Body of a 32 A Type 2 vehicle inlet; it receives the connector and carries the contacts. Datum: centre of the insulator's face, z forwards, y up.
- Front: IEC 62196-2 Type 2 male; L2 and L3 closed.
- Pins: 6 mm at (0, 0), (±16, 0); 3 mm at (±8, 11.2). Collars 9 and 5.6 across, fronts at z -32.5. O-rings of 1 mm cord.
- Retainer: face at z -36, O-ring 47 × 2; ears at z -44, 2.9 mm screws on radius 30.5 at 30°, 150°, 270°.
- Flange, joined for life: bore 78.4 from z -2 to its shelf at 1.5; keyway 4.3 wide, 3.75 deep, at -30°.
- Lenses 1.8 thick, flush at z 2: x ±1.2 to ±17.8, y 28.8 to radius 36. Lamp board 28.5 × 34 × 1 behind.
- Boot: 9 mm band, z -34.5 to -43.5. Drain hose, bore 7, below at z -26.5.
- 900 N down at z 90.
- Flame-resistant; 20,000 yearly.

Insulation, flame resistance and an intricate shape point to injection-moulded PA6-GF30 V0. The core forms well and bores with 0.6° of draft; two jaws free the barrel's bead and the drain's barb, and a side core forms the drain's bore.

The rim is 79.2 mm across, so it bites 0.4 mm a side into the flange for an ultrasonic weld 2.5 mm long. The load gives 900 × 90 / (π × 39.4² × 2.5) = about 7 MPa there. A key 3.6 mm high enters before the weld starts and sets the angle.

Each pin passes a 3.5 mm floor. A gland leaves 0.75 mm for its 1 mm O-ring, a 25% squeeze, and the collar closes it. The back is hollowed round these seats, whose walls are 1.1 mm, to avoid a thick block.

The retainer's screws enter three bosses outside its seal. The drain nipple lies ahead of the boot, so well water stays out of the wiring. Each lens rests on a ledge at least 1.4 mm wide round its light window.

CAD program (CadQuery, mm):

```python
"""Housing."""

from math import radians, tan
import cadquery as cq

DRAFT = 0.6
SLOPE = tan(radians(DRAFT))
BLOCK_D, BLOCK_FOOT_D, BLOCK_L, BLOCK_FLAT, BLOCK_CORNER, BLOCK_EDGE = 50.7, 51.6, 33.5, 18.4, 13, 0.5
WELL_D, WELL_FLAT, WELL_CORNER, WELL_WALL, WELL_EDGE = 64.5, 25.3, 20, 2.2, 1.2
POWER_BORE, PILOT_BORE, BORE_DEPTH = 14.5, 10, 29
PE, L1, N, L2, L3, PP, CP = (0, 0), (-16, 0), (16, 0), (-8, -13.9), (8, -13.9), (-8, 11.2), (8, 11.2)
POWER, SPARE, PILOTS = [PE, L1, N], [L2, L3], [PP, CP]
POWER_PIN = 6
PILOT_PIN = 3
SEAT_Z = -32.5
FLOAT = 0.2
POWER_COLLAR = 9
PILOT_COLLAR = 5.6
PIN_CORD, GLAND_GAP, GLAND_L, GLAND_LEAD = 1, 0.75, 1.5, 0.4
DECK_R, DECK_Z, RIM_R, RIM_Z, RIM_BACK_Z = 36.8, 2, 39.6, 1.5, -2.5
BARREL_R, BARREL_BORE_R, BARREL_END_Z, BACK_Z, HOSE_BEAD, HOSE_BEAD_L = 35.5, 33.4, -47, -36, 0.8, 3
CORES = [(0, 14.8), (-18.4, -10.6), (18.4, -10.6), (0, -21.2), (-17, 10.5), (17, 10.5)]
CORE_D, CORE_L, SEAT_WALL, HOLLOW_Z = 3.4, 32.5, 1.1, -31.5
BOSS_AT, BOSS_D, BOSS_Z, SCREW_ANGLE = 30.5, 6.2, -44, 30
DRAIN_Z, DRAIN_D, NIPPLE_D, NIPPLE_L, NIPPLE_END = -26.5, 4.5, 7.4, 11.5, 43
BARB_D, BARB_TIP, BARB_L = 8.2, 6.6, 3
LENS_R = 36
LENS_Y = 28.8
LENS_IN = 1.2
LENS_OUT = 17.8
LENS_T = 1.8
LENS_PLAY = 0.15
LENS_LAND = 1.4
WINDOW_OUT = 14
POCKET_W = 34
POCKET_Z = -1.5
WELD_Z, TRAP_R = 0.5, 38  # the flash trap ahead of the weld
KEY_ANGLE = -30
KEY_W = 4
KEY_H = 3.6
SCREW_PILOT = 2.5
BOOT_Z = -32
HOSE_SEAT = [(BARREL_R, BARREL_END_Z + HOSE_BEAD_L), (BARREL_R + HOSE_BEAD, BARREL_END_Z + HOSE_BEAD_L - HOSE_BEAD, 0.6),
             (BARREL_R, BARREL_END_Z)]  # a bead behind the band keeps the boot on the barrel


def profile(*corners):
    """A section in the XZ plane from corners (r, z), or (r, z, radius) where rounded."""
    points = [c[:2] for c in corners]
    s = cq.Sketch().polygon(points + points[:1])
    for c in corners:
        if len(c) == 3:
            s = s.reset().vertices(cq.selectors.NearestToPointSelector((c[0], c[1], 0))).fillet(c[2])
    return s.reset()


def level(z):
    return cq.Workplane("XY", origin=(0, 0, z))


def pegs(z, d, centres, length, taper=DRAFT):
    """Tapered round pegs of diameter d at height z."""
    return level(z).pushPoints(centres).circle(d / 2).extrude(length, taper=taper)


def keyed(d, flat, corner, grow=0):
    """The type 2 outline: a circle with one flat."""
    return (
        cq.Sketch()
        .circle(d / 2 + grow)
        .push([(0, flat + grow + d / 2)])
        .rect(2 * d, d, mode="s")
        .clean()
        .reset()
        .vertices(">Y")
        .fillet(corner + grow)
        .reset()
    )


def lens_outline(side, grow=0, out=LENS_OUT):
    return (
        cq.Sketch()
        .circle(LENS_R + grow)
        .push([(side * (LENS_IN + out) / 2, LENS_Y - grow + LENS_R / 2)])
        .rect(out - LENS_IN + 2 * grow, LENS_R, mode="i")
        .reset()
        .vertices()
        .fillet(max(1.2 + grow, 0.8))
        .reset()
    )


body = (
    cq.Workplane("XZ")
    .placeSketch(
        profile((0, DECK_Z), (DECK_R, DECK_Z), (DECK_R, RIM_Z), (TRAP_R, RIM_Z), (TRAP_R, WELD_Z), (RIM_R, WELD_Z), (RIM_R, RIM_BACK_Z),
                (BARREL_R + 0.5, RIM_BACK_Z - 0.2, 0.6), (BARREL_R, BOOT_Z), *HOSE_SEAT,
                (BARREL_BORE_R + SLOPE * (BACK_Z - BARREL_END_Z), BARREL_END_Z), (BARREL_BORE_R, BACK_Z), (0, BACK_Z))
    )
    .revolve(360, (0, 0, 0), (0, 1, 0))
)

# Bosses for the retainer's screws, outside the seals
bosses = (
    level(BACK_Z)
    .polarArray(BARREL_R, SCREW_ANGLE, 360, 3)
    .slot2D(2 * (BARREL_R - BOSS_AT) + BOSS_D, BOSS_D)
    .extrude(BOSS_Z - BACK_Z, taper=DRAFT)
    .intersect(level(BACK_Z).circle(BARREL_R - 1).extrude(BOSS_Z - BACK_Z))
)
screws = (
    level(BACK_Z)
    .polarArray(BOSS_AT, SCREW_ANGLE, 360, 3)
    .circle((SCREW_PILOT - 0.15) / 2)
    .extrude(BOSS_Z - BACK_Z, taper=-DRAFT)
)
body = body.union(bosses.cut(screws))

# Drain nipple with a hose barb
tip, inward = cq.Vector(0, -NIPPLE_END, DRAIN_Z), cq.Vector(0, 1, 0)
barb = cq.Solid.makeCone(BARB_TIP / 2, BARB_D / 2, BARB_L, tip, inward)
nipple = cq.Solid.makeCylinder(NIPPLE_D / 2, NIPPLE_L - BARB_L, tip + inward * BARB_L, inward)
drain = cq.Solid.makeCone(DRAIN_D / 2 + 0.15, DRAIN_D / 2, NIPPLE_L, tip, inward)
body = body.union(cq.Workplane(obj=barb)).union(cq.Workplane(obj=nipple)).cut(cq.Workplane(obj=drain))

# Well, insulator and its seven bores
depth = BLOCK_L + DECK_Z
well = (
    level(-BLOCK_L)
    .placeSketch(
        keyed(WELL_D, WELL_FLAT, WELL_CORNER),
        keyed(WELL_D, WELL_FLAT, WELL_CORNER, SLOPE * depth).moved(cq.Location(cq.Vector(0, 0, depth))),
    )
    .loft(ruled=True)
)
body = body.cut(well)
body = body.newObject(body.faces(">Z").val().innerWires()).edges().fillet(WELL_EDGE)
block = (
    level(-BLOCK_L)
    .placeSketch(
        keyed(BLOCK_FOOT_D, BLOCK_FLAT + SLOPE * BLOCK_L, BLOCK_CORNER),
        keyed(BLOCK_D, BLOCK_FLAT, BLOCK_CORNER).moved(cq.Location(cq.Vector(0, 0, BLOCK_L))),
    )
    .loft(ruled=True)
    .faces(">Z")
    .edges()
    .fillet(BLOCK_EDGE)
)
body = body.union(block)
for d, centres in (POWER_BORE, POWER + SPARE), (PILOT_BORE, PILOTS):
    body = body.cut(pegs(0, d + SLOPE * BORE_DEPTH, centres, -BORE_DEPTH))

# The back is hollowed round walled pin seats; L2 and L3 stay blind
power_seat, pilot_seat = POWER_COLLAR + 2 * FLOAT, PILOT_COLLAR + 2 * FLOAT
hollow_outline = (
    keyed(BLOCK_D, BLOCK_FLAT, BLOCK_CORNER, -WELL_WALL)
    .push(PILOTS)
    .circle(pilot_seat / 2 + SEAT_WALL, mode="s")
    .reset()
    .push([(x, y + PILOT_BORE / 2) for x, y in PILOTS])
    .rect(PILOT_PIN, PILOT_BORE, mode="s")
    .reset()
    .clean()
)
power_walls = pegs(BACK_Z, power_seat + 2 * SEAT_WALL, POWER + SPARE, HOLLOW_Z - BACK_Z, taper=-1)
hollow = level(BACK_Z).placeSketch(hollow_outline).extrude(HOLLOW_Z - BACK_Z, taper=1).cut(power_walls)
body = body.cut(hollow)
for d, centres in (power_seat, POWER + SPARE), (pilot_seat, PILOTS):
    body = body.cut(pegs(BACK_Z, d, centres, SEAT_Z - BACK_Z, taper=1))

# Each pin passes its floor through an O-ring, which its collar keeps in the gland
for d, centres in (POWER_PIN, POWER), (PILOT_PIN, PILOTS):
    gland = (
        cq.Workplane("XZ")
        .polyline([
            (0, SEAT_Z),
            (d / 2 + PIN_CORD, SEAT_Z),
            (d / 2 + GLAND_GAP, SEAT_Z + GLAND_LEAD),
            (d / 2 + GLAND_GAP, SEAT_Z + GLAND_L),
            ((d + FLOAT) / 2, SEAT_Z + GLAND_L),
            ((d + FLOAT) / 2, 0),
            (0, 0),
        ])
        .close()
        .revolve(360, (0, 0, 0), (0, 1, 0))
    )
    for x, y in centres:
        body = body.cut(gland.translate((x, y, 0)))

# A key enters the flange before the weld begins
key = (
    level(RIM_Z)
    .center((DECK_R + TRAP_R) / 2 - 0.1, 0)
    .rect(TRAP_R - DECK_R, KEY_W)
    .extrude(KEY_H, taper=1)
    .rotate((0, 0, 0), (0, 0, 1), KEY_ANGLE)
)
body = body.union(key)

# Cores lighten the insulator
body = body.cut(pegs(BACK_Z, CORE_D, CORES, CORE_L))

# Pocket of the indicator board, over the well's flat
pocket = (
    cq.Sketch()
    .circle(BARREL_BORE_R)
    .each(lambda loc: keyed(WELL_D, WELL_FLAT, WELL_CORNER, WELL_WALL).moved(loc), mode="s")
    .rect(POCKET_W, 2 * BARREL_R, mode="i")
    .clean()
)
body = body.cut(level(BACK_Z).placeSketch(pocket).extrude(POCKET_Z - BACK_Z, taper=DRAFT))

# Lens pockets, with a ledge round each light window
for side in (-1, 1):
    lens = level(DECK_Z - LENS_T).placeSketch(lens_outline(side, LENS_PLAY)).extrude(LENS_T)
    window = (
        level(DECK_Z - LENS_T)
        .placeSketch(lens_outline(side, -LENS_LAND, WINDOW_OUT))
        .extrude(POCKET_Z - DECK_Z + LENS_T)
    )
    body = body.cut(lens).cut(window)

result = body
```
